Body of an air-cooled 80,000 rpm motor spindle; 1,500 a year. z runs from the tool block's face, tool end negative.
- Block: 20 H6 bore, 42 deep; M4 × 25 bolts at x, y = ±(13.4, 7.3). Width in y: 26 at most.
- Front bearing stack: Ø16, z −32.5 to −19.7, held by an M19 × 0.5 cap.
- Stator: Ø16.54, z −9 to 21. Its Ø15 winding head reaches −14.4; leads leave toward +x.
- Rear bearing seat: Ø17.28, z 26.3 to 29.8, held by an M18 × 0.5 cap with a 1 mm O-ring on Ø16.5.
- Cord gland, M10 × 0.5: seat x 18.5, y −1, z −11.7. Below it: M2 earth screw (y −3.3, z −11.1), Ø4 lead sleeve (y 0, z −13.9).
- Air fitting, M5: seat x 16.5, y −7.4, z −4.2.
- Air: 30 normal l/min at 2.5 bar, spread round the stator, leaving past the front bearings.
- Tool load: 20 N sideways at z −71.5, 30 N thrust. Coolant outside.

The block's bore fixes a 20 mm barrel, and the stator leaves it a 1.7 mm wall. I turn the housing from 420 bar, mill and tap it, then harden and grind barrel, flange seat and bearing bores. A wheel run-out between barrel and flange seat allows that outside. In plain bearing bores the wheel would leave a fillet in the corners where the front stack and the rear seat must lie flat, so each bore has a groove 0.5 mm wide and 0.2 mm deep at its shoulder: Ø16.4 at z −19.7 and Ø17.7 at z 26.3.

The flange is 40 mm round and 17 mm thick, enough for both ports, and cut to 23 mm over two flats for the row. Each port gets a flat spot-faced seat.

The air gallery, 19.2 mm across, lies inside the flange; in the barrel it would leave a 0.4 mm wall. A 1.1 mm hole meters the air into it. Four grooves of 4 mm diameter beside the bearing seat give 13 mm² for the way out.

An 18 mm recess ahead of the stator gives the leads room to turn into the port. Chamfered edges aside, the thinnest walls are 0.5 mm, beside the bolt heads and between the gland's thread and the air fitting's seat, and 0.9 mm at the rear thread relief.

The part in build123d (millimetres):

```python
"""Housing."""

import math
from build123d import *

PITCH = 0.5  # all turned threads are ISO fine
RELIEF_W = 1.1
RELIEF_OVER = 0.2
EDGE = 0.3  # usual chamfer
ENTRY = 0.5  # lead-in of a close fit: its length, and on the diameter
BARREL_D, BARREL_Z = 20, 35.8  # 20 h5, for the tool block's bore
NOSE_D, NOSE_Z, NOSE_CHAMFER = 22.5, -37, 1.4
FLANGE_D, FLANGE_Z, FLANGE_FLATS, FLANGE_CONE = 40, -17, 23, 30
CONE_SLOPE = math.tan(math.radians(FLANGE_CONE))
CONE_Z = FLANGE_Z - (FLANGE_D - NOSE_D) / 2 * CONE_SLOPE
UNDERCUT_W, BARREL_UNDERCUT_W, BORE_UNDERCUT_W, UNDERCUT = 0.8, 1.5, 0.5, 0.4  # wheel run-outs at ground shoulders
BOLTS = [(side * 13.4, side * 7.3) for side in (1, -1)]  # for ISO 4762 M4 x 25, diagonally opposite
BOLT_D, BOLT_HEAD_D, BOLT_HEAD_Z = 4.3, 7.4, -16
FRONT_THREAD, REAR_THREAD, REAR_THREAD_Z = 19, 18, 30.6  # M19 x 0.5 and M18 x 0.5
WAIST_D, THROAT_D, STATOR_BORE, SEAL_BORE, SEAL_L, SEAL_ENTRY = 14.4, 15.6, 16.6, 18.1, 2.3, 0.7
LEAD_ROOM_D, LEAD_ROOM = 18, (-18.3, -10)  # takes the winding's front head and the slack of its leads
GALLERY_D, GALLERY_W = 19.2, 2.5  # spreads the air round the stator
BYPASS_N, BYPASS_D, BYPASS_R, BYPASS_Z = 4, 4, 7.15, -17.5  # 13 mm2 of air grooves past the front bearings
GLAND_SEAT, GLAND_UP, GLAND_Z, GLAND_SPOT = 18.5, -1, -11.7, 12
GLAND_THREAD, GLAND_TAP, PORT_DEPTH = 10, 5.5, 7.5  # M10 x 0.5
LEAD_AT, LEAD_BORE = (2.2, 1), 4  # in the port's floor
EARTH_AT = (-0.6, -2.3)
EARTH_THREAD = 2
FLOOR_DRILL = 4
AIR_SEAT, AIR_UP, AIR_Z, AIR_SPOT = 16.5, -7.4, -4.2, 8.8
AIR_THREAD, AIR_PITCH, AIR_TAP, AIR_DRILL = 5, 0.8, 4.2, 7  # M5 port
AIR_BORE, AIR_DEPTH = 1.1, 11.6  # meters 30 normal litres a minute at 2.5 bar
FRONT_BEARING = JOURNAL_D, FRONT_OD, FRONT_W, _, _ = 8, 16, 4, 2.4, 11
FRONT_Z = -32.5
SPACER_L = 4
PAIR_Z = FRONT_Z + 2 * FRONT_W + SPACER_L
GUARD_FLANGE = 0.8
SHOULDER_Z = PAIR_Z + GUARD_FLANGE
SEAT_Z = 26.3
SEAT_D = 17.3
CORE_Z = -9


def turned(*outline, mode=Mode.ADD):
    """Revolves an outline of (diameter, z), closed along the axis."""
    with BuildSketch(Plane.XZ) as half:
        Polygon((0, outline[0][1]), *[(d / 2, z) for d, z in outline], (0, outline[-1][1]), align=None)
    revolve(half.sketch, Axis.Z, mode=mode)


def bore(d, start, end):
    turned((d, start), (d, end), mode=Mode.SUBTRACT)


def groove(d, start, width):
    """Cuts the outside down to diameter d."""
    with BuildSketch(Plane.XY.offset(start)) as ring:
        Circle(FLANGE_D)
        Circle(d / 2, mode=Mode.SUBTRACT)
    extrude(ring.sketch, width, mode=Mode.SUBTRACT)


GLAND_PORT = Pos(GLAND_SEAT, GLAND_UP, GLAND_Z) * Rot(0, 90, 0)
AIR_PORT = Pos(AIR_SEAT, AIR_UP, AIR_Z) * Rot(0, 90, 0)
UP, DOWN = (Align.CENTER, Align.CENTER, Align.MIN), (Align.CENTER, Align.CENTER, Align.MAX)
SEAT_BORE = [(SEAT_D, SEAT_Z), (SEAT_D, REAR_THREAD_Z - RELIEF_W - ENTRY), (SEAT_D + ENTRY, REAR_THREAD_Z - RELIEF_W)]

with BuildPart() as housing:
    turned((NOSE_D - 2 * NOSE_CHAMFER, NOSE_Z), (NOSE_D, NOSE_Z + NOSE_CHAMFER), (NOSE_D, CONE_Z), (FLANGE_D, FLANGE_Z),
           (FLANGE_D, 0), (BARREL_D, 0), (BARREL_D, BARREL_Z - EDGE), (BARREL_D - 2 * EDGE, BARREL_Z))
    Box(2 * FLANGE_D, FLANGE_FLATS, 4 * FLANGE_D, mode=Mode.INTERSECT)
    groove(NOSE_D - UNDERCUT, CONE_Z - UNDERCUT_W, UNDERCUT_W)
    groove(BARREL_D - UNDERCUT, 0, BARREL_UNDERCUT_W)
    bore(WAIST_D, NOSE_Z, BARREL_Z)
    # front: cap thread, bearing seat, air grooves and lead room
    bore(FRONT_THREAD, NOSE_Z, FRONT_Z)
    bore(FRONT_THREAD + RELIEF_OVER, FRONT_Z - RELIEF_W, FRONT_Z)
    turned((FRONT_OD + ENTRY, FRONT_Z), (FRONT_OD, FRONT_Z + ENTRY), (FRONT_OD, SHOULDER_Z), mode=Mode.SUBTRACT)
    bore(FRONT_OD + UNDERCUT, SHOULDER_Z - BORE_UNDERCUT_W, SHOULDER_Z)
    with Locations((0, 0, FRONT_Z)), PolarLocations(BYPASS_R, BYPASS_N):
        Cylinder(BYPASS_D / 2, BYPASS_Z - FRONT_Z, align=UP, mode=Mode.SUBTRACT)
    bore(LEAD_ROOM_D, *LEAD_ROOM)
    # rear: stator, air gallery, rear seat, cap thread and seal
    bore(THROAT_D, LEAD_ROOM[1], CORE_Z)
    bore(STATOR_BORE, CORE_Z, SEAT_Z)
    bore(GALLERY_D, AIR_Z - GALLERY_W / 2, AIR_Z + GALLERY_W / 2)
    turned(*SEAT_BORE, mode=Mode.SUBTRACT)
    bore(SEAT_D + UNDERCUT, SEAT_Z, SEAT_Z + BORE_UNDERCUT_W)
    bore(REAR_THREAD + RELIEF_OVER, REAR_THREAD_Z - RELIEF_W, REAR_THREAD_Z)
    bore(REAR_THREAD, REAR_THREAD_Z, BARREL_Z)
    turned((SEAL_BORE, BARREL_Z - SEAL_L), (SEAL_BORE, BARREL_Z - SEAL_ENTRY), (SEAL_BORE + ENTRY, BARREL_Z), mode=Mode.SUBTRACT)
    with Locations((0, 0, BOLT_HEAD_Z)), Locations(*BOLTS):
        Cylinder(BOLT_D / 2, -BOLT_HEAD_Z, align=UP, mode=Mode.SUBTRACT)
        Cylinder(BOLT_HEAD_D / 2, BOLT_HEAD_Z - CONE_Z, align=DOWN, mode=Mode.SUBTRACT)
    with Locations(GLAND_PORT):
        Cylinder(GLAND_SPOT / 2, GLAND_SPOT, align=UP, mode=Mode.SUBTRACT)
        for d, depth in (GLAND_THREAD, GLAND_TAP), (GLAND_THREAD - PITCH, PORT_DEPTH):
            Cylinder(d / 2, depth, align=DOWN, mode=Mode.SUBTRACT)
        for d, place in (LEAD_BORE, LEAD_AT), (EARTH_THREAD, EARTH_AT):
            with Locations((*place, -PORT_DEPTH)):
                Cylinder(d / 2, FLOOR_DRILL, align=DOWN, mode=Mode.SUBTRACT)
    with Locations(AIR_PORT):
        Cylinder(AIR_SPOT / 2, AIR_SPOT, align=UP, mode=Mode.SUBTRACT)
        for d, depth in (AIR_THREAD, AIR_TAP), (AIR_THREAD - AIR_PITCH, AIR_DRILL), (AIR_BORE, AIR_DEPTH):
            Cylinder(d / 2, depth, align=DOWN, mode=Mode.SUBTRACT)

result = housing.part
```
